- Top and back of a dust hood over the drives on a gantry's carriage.
- Datum: the back face of the carriage's upright plate, on its centreline, level with the underside of its deck. Sizes run backward, sideways and up.
- Two flat side sheets close the hood; their inner faces lie 746 mm apart.
- The upright plate's top is at 390 up, and the hood may not stand above it.
- A motor stands 398 back and 205 to the left, with its top at 370. Another ends 598 back and, with its plugs, reaches 287 up.
- On top of the plate, a mast's foot, 130 wide, reaches 67 back, centred 250 to the right. A round buffer, 40 in diameter, reaches 7.5 back on the centreline.
- The hood must lift straight off past both. Fitters also need a way in from above to the drives.
- It carries its own weight and that of a hatch, 5.2 kg. 40 a year.

One sheet makes back, slope and top, so there is no seam at the bends. Dust can still enter under the hatch's edge and through the 4 mm gap along the upright plate, which is open as drawn; a rubber lip must be added on the front edge to close most of that gap. It is 2 mm DC01, laser-cut, with two bends, and 746 mm wide to fit between the sides.

The back wall stands at 692 mm, 92 mm clear of the rear motor. The top lies 6 mm below that of the upright plate and leaves 12 mm over the other motor. The front edge stops 4 mm behind the plate. Notches keep the same 4 mm round the mast's foot and the buffer, so the hood comes straight up.

An opening of 620 x 430 mm with round corners gives access from above. It ends 40 mm before the bend, which leaves a flat rim for a hatch. The hatch is 2 mm thick and its screw heads 2.75 mm high, so on a top level with the upright plate they would stand 4.75 mm above it, which the brief forbids. The 6 mm take them in and leave 1.25 mm for paint and bending. The designer of the side sheets is asked to bring their upper edges down by the same 6 mm, to 384 up, with the slope still ending 572 back. Four 7 mm holes beside the opening centre weld nuts for the hatch's screws.

The model, in CadQuery:

```python
"""Hood roof. x runs backward, y to the left, z up from the floor; the brief's datum lies at x = 218, y = 0, z = 2855."""

import math
import cadquery as cq

SEAT_DEEP = 2
SKIN = 2
BEAM_FRONT = 281
X_PAD = (50, 17)
BUFFER_D = 40
RAIL_TOP = 48
CARRIAGE_W, CARRIAGE_T, CARRIAGE_Z = 746, 25, (2360, 3245)
CARRIAGE_BACK = BEAM_FRONT - X_PAD[1] - RAIL_TOP + SEAT_DEEP
CARRIAGE_FRONT = CARRIAGE_BACK - CARRIAGE_T
DECK_Z = 2855
HOUSING_SEAM = CARRIAGE_BACK + 2
HOOD_BACK, HOOD_SLOPE_Y, HOOD_SLOPE_Z = 910, 790, 3075
HOOD_TOP = CARRIAGE_Z[1] - 6  # keeps the hatch and its screw heads, 4.75 together, below the upright plate's top
HATCH = (620, 430)
HATCH_Y = 535
HATCH_SCREWS = (330, 200)
HOOD_GAP = 4  # round the mast's foot and the buffer, so that the hood lifts straight off
MAST_AT = (250, 245)
MAST_FOOT = (130, 92)
WELD_NUT_HOLE = 7
CUT_H = 20


def bend_edges(points):
    """Selects the edges along y that pass through the points (x, z)."""
    a, b = [cq.selectors.NearestToPointSelector((x, 0, z)) for x, z in points]
    return a + b


HOOD = ((HOOD_BACK, DECK_Z), (HOOD_BACK, HOOD_SLOPE_Z), (HOOD_SLOPE_Y, HOOD_TOP), (HOUSING_SEAM + 2, HOOD_TOP))

# The sheet's inner face, with sharp corners
lower_turn = math.atan2(HOOD_BACK - HOOD_SLOPE_Y, HOOD_TOP - HOOD_SLOPE_Z)
upper_turn = math.pi / 2 - lower_turn
INNER = (
    (HOOD_BACK - SKIN, DECK_Z),
    (HOOD_BACK - SKIN, HOOD_SLOPE_Z - SKIN * math.tan(lower_turn / 2)),
    (HOOD_SLOPE_Y - SKIN * math.tan(upper_turn / 2), HOOD_TOP - SKIN),
    (HOUSING_SEAM + 2, HOOD_TOP - SKIN),
)

# A bent sheet, inside radius = thickness
roof = (
    cq.Workplane("XZ")
    .polyline(HOOD + INNER[::-1])
    .close()
    .extrude(CARRIAGE_W / 2, both=True)
)
roof = roof.edges(bend_edges(HOOD[1:3])).fillet(2 * SKIN)
roof = roof.edges(bend_edges(INNER[1:3])).fillet(SKIN)

foot = CARRIAGE_FRONT + MAST_FOOT[1]
mast_notch = cq.Workplane("XY", origin=(0, -MAST_AT[0], HOOD_TOP)).box(
    foot + HOOD_GAP, MAST_FOOT[0] + 2 * HOOD_GAP, CUT_H, centered=(False, True, True)
)
buffer_notch = cq.Workplane("XY", origin=(0, 0, HOOD_TOP)).box(
    CARRIAGE_BACK + (BUFFER_D - CARRIAGE_T) / 2 + HOOD_GAP,
    BUFFER_D + 2 * HOOD_GAP,
    CUT_H,
    centered=(False, True, True),
)
hatch_opening = (
    cq.Workplane("XY", origin=(HATCH_Y, 0, HOOD_TOP))
    .box(HATCH[1], HATCH[0], CUT_H)
    .edges("|Z")
    .fillet(20)
)
hatch_holes = (
    cq.Workplane("XY", origin=(HATCH_Y, 0, HOOD_TOP))
    .rarray(2 * HATCH_SCREWS[1], 2 * HATCH_SCREWS[0], 2, 2)
    .circle(WELD_NUT_HOLE / 2)
    .extrude(-10)
)

result = roof.cut(mast_notch).cut(buffer_notch).cut(hatch_opening).cut(hatch_holes)
```
